We need the upright of a pedestal that carries a small robot arm in an assembly cell. Taking the deck as zero, a 290 mm square sole plate ends at 20 mm, and a 210 mm square top plate begins at 446.5 mm. Both get welded to your part, as do four 10 mm gussets, 58 mm wide and 150 mm high, one at the middle of each side.

The top plate is 19.5 mm thick. After welding it is tapped right through for M10 at ±78 mm both ways from the centre, and reamed for 6 mm pins at ±88 mm on one centre line. Those holes must come out in free air.

The arm and its load weigh 35 kg and give peaks of 213 N m about any axis. Bending of the upright may move a wrist 750 mm away by 0.1 mm at most. Indoors, painted with the pedestal. Twenty a year.

Stiffness decides this part, not strength. A square tube of S235 welds readily to both plates and gives each gusset a flat face.

I take 150 x 150 x 6 mm. Its second moment of area is about 1.2 x 10⁷ mm⁴, so 213 N m over the 426.5 mm length tilts the top by 213,000 x 426.5 / (210,000 x 1.2 x 10⁷), or 0.036 mrad. That is 0.03 mm at 750 mm. The bending stress is only about 1.4 MPa.

The outside also suits the holes above it. The pins at 88 mm lie beyond the wall at 75 mm, and the tube's 12 mm corner radius keeps it about 4 mm clear of the M10 threads at the corners.

The length is the gap between the plates, 426.5 mm. Two square saw cuts make the part. It has no holes of its own.

The part in CadQuery (millimetres):

```python
"""Small column."""

import cadquery as cq

ARMS = {"left": (950, 470, 650, 90, "twin", 0), "right": (1900, 470, 650, 90, "long", 158), "rear": (1500, 1550, 400, -90, "wide", 0)}
DECK = 184
PEDESTALS = {
    "small": dict(tube=150, wall=6, sole=290, top=210, thick=19.5, gusset=(58, 150)),
    "large": dict(tube=250, wall=9, sole=420, top=310, thick=24.5, gusset=(58, 150)),
}
SOLE_T = 20


def tube(size, wall, r, long):
    """Square tube along x, about its middle."""
    bore = size - 2 * wall
    outer = cq.Workplane("XY").box(long, size, size).edges("|X").fillet(r)
    inner = cq.Workplane("XY").box(long, bore, bore).edges("|X").fillet(r - wall)
    return outer.cut(inner)


def column_long(kind):
    return ARMS["left" if kind == "small" else "rear"][2] - DECK - SOLE_T - PEDESTALS[kind]["thick"]


kind = "small"

p = PEDESTALS[kind]
result = tube(p["tube"], p["wall"], 2 * p["wall"], column_long(kind))
```
